A shelf inside a controller's rear: it covers a signal board and carries the mains filter, a hot brake sink (0.65 kg with its resistor, 110 °C) and the earth screw. Datum: middle of the case's lower rear edge; x right seen from the rear, y forward, z up.
- Three M3 supports, tops at z 27.4: (-87, 105), (49, 105), (49, 36).
- Rear wall, inner face y 1.2: M3 screws from outside at x -72 and 44.7, z 35; M4 earth screw at x -83.6, z 35.
- On top: filter, M4 at (-69.5, 34/104); brake supports, M3 at (±39.5, 23/103); M4 earth stud at (-86, 25).
- Board below: x -86 to 24, y 4 to 68, parts up to z 22.
- Keep clear: side wall x -96.5, bulkhead y 114, connector nuts from x 54.7, and the 76 mm fan opening centred at x -5.5, z 67.8.
- 2,000 a year.

It must carry weight, screen the board and conduct fault current, so I use 1.2 mm DC01 steel, zinc-plated and unpainted. The plate runs from x -93 to 54 and forward to y 112, over the board and just short of the bulkhead and the connector's nuts.

At the rear, a full-width upstand would cover part of the fan opening. Two ears, 27 and 14 mm wide and reaching z 40.5, leave it open. Each holds a pressed nut for the wall screw, and the left one also has a tapped collar for the earth screw. Both bend in one stroke. The plate between them stops 4 mm short of the wall.

The filter screws into M4 collars. Holes of 4.2 mm take pressed standoffs for the brake sink, which keep the hot metal off the sheet.

The model, in OpenSCAD:

```openscad
// Shield.

$fn = 96;
eps = 0.01;

T = 1.2;  // sheet
R = 1;  // inner bend radius
TRAY_Z = 2 * T;
SHIELD_POST = 25;
SHIELD_Z = TRAY_Z + SHIELD_POST;
SHIELD_X = [-93, 54];
SHIELD_L = 112;
EARS = [[SHIELD_X[0], -66], [40, SHIELD_X[1]]];  // the shield's ears behind the rear panel
EAR_TOP = 40.5;
EAR_GAP = 4;
COLLAR = 1.1;  // height of the drawn and tapped collars
CLEAR = 3.4;  // M3
CLINCH_D = 4.2;  // shank of the pressed nuts and standoffs
EARTH_AT = [-83.6, 35];
EARS_X = [-72, 44.7];
EARS_Z = 35;
FILTER_AT = [-69.5, 69];
FILTER_PITCH = 70;
BRAKE_AT = [0, 63];  // in front of the fan
BRAKE_SINK = [70, 100, 70];
BRAKE_FOOT = [9, 3];
BRAKE_SPAN = 80;

function grid(xs, ys) = [for (x = xs, y = ys) [x, y]];

function corners(at, dx, dy) =
    grid([at[0] - dx / 2, at[0] + dx / 2], [at[1] - dy / 2, at[1] + dy / 2]);

function arc(at, r, from, to, steps = 24) =
    [for (i = [0:steps]) let (a = from + (to - from) * i / steps) at + r * [cos(a), sin(a)]];

SHIELD_POSTS = [[-87, 105], [49, 105], [49, 36]];
BRAKE_POSTS = corners(BRAKE_AT, BRAKE_SINK[0] + BRAKE_FOOT[0], BRAKE_SPAN);
FILTER_SEATS = [for (y = [-FILTER_PITCH / 2, FILTER_PITCH / 2]) FILTER_AT + [0, y]];
EARTH_STUD = [-86, 25];  // takes the earth wire from the mains inlet

// Seats on the upper face of the shield
module top(points) {
    for (p = points) translate([p[0], p[1], SHIELD_Z + T]) children();
}

// Seats on the rear face of the ears
module rear(points) {
    for (p = points) translate([p[0], T, p[1]]) rotate([90, 0, 0]) children();
}

// Section of the bent sheet
module section() {
    bend = [2 * T + R, SHIELD_Z + T + R];
    polygon(concat(
        [[T, EAR_TOP]],
        arc(bend, R + T, 180, 270),
        [[SHIELD_L, SHIELD_Z], [SHIELD_L, SHIELD_Z + T]],
        arc(bend, R, 270, 180),
        [[2 * T, EAR_TOP]]
    ));
}

module hole(d, reach = 8) {
    cylinder(d = d, h = 2 * reach, center = true);
}

// Collar, drawn out of the back of the sheet
module collar(d) {
    translate([0, 0, -T - COLLAR]) cylinder(d = d + T, h = COLLAR + T / 2);
}

module shield() {
    difference() {
        union() {
            translate([SHIELD_X[0], T + EAR_GAP, SHIELD_Z])
                cube([SHIELD_X[1] - SHIELD_X[0], SHIELD_L - T - EAR_GAP, T]);
            for (ear = EARS)
                translate([ear[0], 0, 0])
                    rotate([90, 0, 90])
                        linear_extrude(ear[1] - ear[0]) section();
            top(FILTER_SEATS) collar(4);
            rear([EARTH_AT]) collar(4);
        }
        top(SHIELD_POSTS) hole(CLEAR);
        top(BRAKE_POSTS) hole(CLINCH_D);
        rear([for (x = EARS_X) [x, EARS_Z]]) hole(CLINCH_D);
        top([EARTH_STUD]) hole(4);
        top(FILTER_SEATS) hole(4, T + COLLAR + eps);
        rear([EARTH_AT]) hole(4, T + COLLAR + eps);
    }
}

shield();
```
